Fresh water for the sump of a wet blast cabinet comes in through the rear wall of the chamber. The fitting there must let it fall freely, so that slurry can never be drawn back into the mains.

Measured from the centre of the hole, on the wall's outer face:
- The wall is stainless, 3 mm thick, and its hole 20.2 mm across.
- Outside, a push-in elbow screws in: G1/4 male, 7 mm of thread, hexagon 17 mm across flats. Supply is 2 to 6 bar.
- Inside, a 6 mm rubber lining leaves a hole 32 mm across. The water should fall clear of the rubber.
- If the sump's overflow blocks, slurry spills over the door's sill, 85 mm below the centre. The outlet must stay above that.
- Bead and water at 40 °C splash the inner end.

Quantity: 40 a year.

An air gap protects the mains, so the socket is a closed nose with its mouth underneath. It is turned from 304 bar, which welds to a stainless wall and stands the wet.

A 20 mm spigot fills the wall's hole and ends flush outside, where it gives the elbow's hexagon, 19.6 mm over its corners, a full seat. The 24 mm body behind it forms a shoulder against the inner face and leaves 4 mm to the lining all round for the weld.

The G1/4 thread is 10 mm deep for the elbow's 7 mm. Its 11.8 mm drilling runs on to 36 mm, so the 8 mm mouth, centred 30 mm from the outer face, opens fully into it. The mouth's edge is 17 mm clear of the rubber. It lies 12 mm below the centre, which leaves 73 mm of air above the sill.

The part in build123d (millimetres):

```python
"""Fill socket. The origin is the centre of the hole on the wall's outer face; z points out of the cabinet and y up."""

import math
from build123d import *

G14 = (13.16, 1.337)
DRILL_ANGLE = 118
SHEET = 3
FILL_NOSE = 45
FILL_DEEP = 36
FILL_MOUTH = (8, 30)
FILL_SOCKET = (20, 24)
G14_DEEP = 10


def sin(degrees):
    return math.sin(math.radians(degrees))


def tan(degrees):
    return math.tan(math.radians(degrees))


FILL_OUTLET = Pos(0, -FILL_SOCKET[1] / 2, -FILL_MOUTH[1]) * Rot(90, 0, 0)
UP = (Align.CENTER, Align.CENTER, Align.MIN)
CUT = Mode.SUBTRACT


def route(points, radii, closed=False):
    """Straights through the points, with an arc of the given radius at each corner; a negative one is a chamfer."""
    points, edges, ends = [Vector(p) for p in points], [], []
    for k, (here, r) in enumerate(zip(points, radii)):
        if not r:
            ends.append((here, None, here))
            continue
        back, on = (points[k - 1] - here).normalized(), (points[(k + 1) % len(points)] - here).normalized()
        if r < 0:
            ends.append((here - back * r, None, here - on * r))
            continue
        half = back.get_angle(on) / 2
        ends.append((here + back * (r / tan(half)), here + (back + on).normalized() * (r / sin(half) - r), here + on * (r / tan(half))))
    for k, (start, middle, end) in enumerate(ends):
        if middle is not None:
            edges.append(Edge.make_three_point_arc(start, middle, end))
        elif start != end:
            edges.append(Edge.make_line(start, end))
        if closed or k < len(ends) - 1:
            edges.append(Edge.make_line(end, ends[(k + 1) % len(ends)][0]))
    return Wire(edges)


def outline(*corners):
    """A sketch through (x, y) or (x, y, corner radius), facing +z."""
    if sum(a[0] * b[1] - a[1] * b[0] for a, b in zip(corners, corners[1:] + corners[:1])) < 0:
        corners = corners[::-1]
    return Face(route([c[:2] for c in corners], [c[2] if len(c) > 2 else 0 for c in corners], closed=True))


def section(*corners):
    """Half the section of a round piece, through (diameter, z) or (diameter, z, corner radius)."""
    return Plane.XZ * outline(*[(c[0] / 2, *c[1:]) for c in corners])


def round_bar(d, z0, z1, at=((0, 0),), mode=Mode.ADD):
    """Feature: a cylinder from z0 to z1 at each place."""
    with Locations(*at):
        with Locations((0, 0, z0)):
            Cylinder(d / 2, z1 - z0, align=UP, mode=mode)


def bore(d, z0, z1, at=((0, 0),)):
    """Feature: a hole from z0 to z1 at each place."""
    round_bar(d, z0, z1, at, CUT)


def core(thread):
    """The drill for a thread."""
    return round(thread[0] - thread[1] + 0.01, 1)


def drill_point(d):
    return d / 2 / tan(DRILL_ANGLE / 2)


def drilled_hole(d, depth, at):
    """Feature: a hole down from each place, which ends in the drill's point."""
    with Locations(*at):
        add(Solid.revolve(section((0, 0), (d, 0), (d, -depth), (0, -depth - drill_point(d))), 360, Axis.Z), mode=CUT)


spigot, collar = FILL_SOCKET
with BuildPart() as socket:
    revolve(section((0, 0), (spigot, 0), (spigot, -SHEET), (collar, -SHEET), (collar, -FILL_NOSE, -2), (0, -FILL_NOSE)), Axis.Z)
    drilled_hole(core(G14), FILL_DEEP, [Pos()])
    bore(G14[0], -G14_DEEP, 0)
    bore(FILL_MOUTH[0], -collar / 2, 0, [FILL_OUTLET])

result = socket.part
```
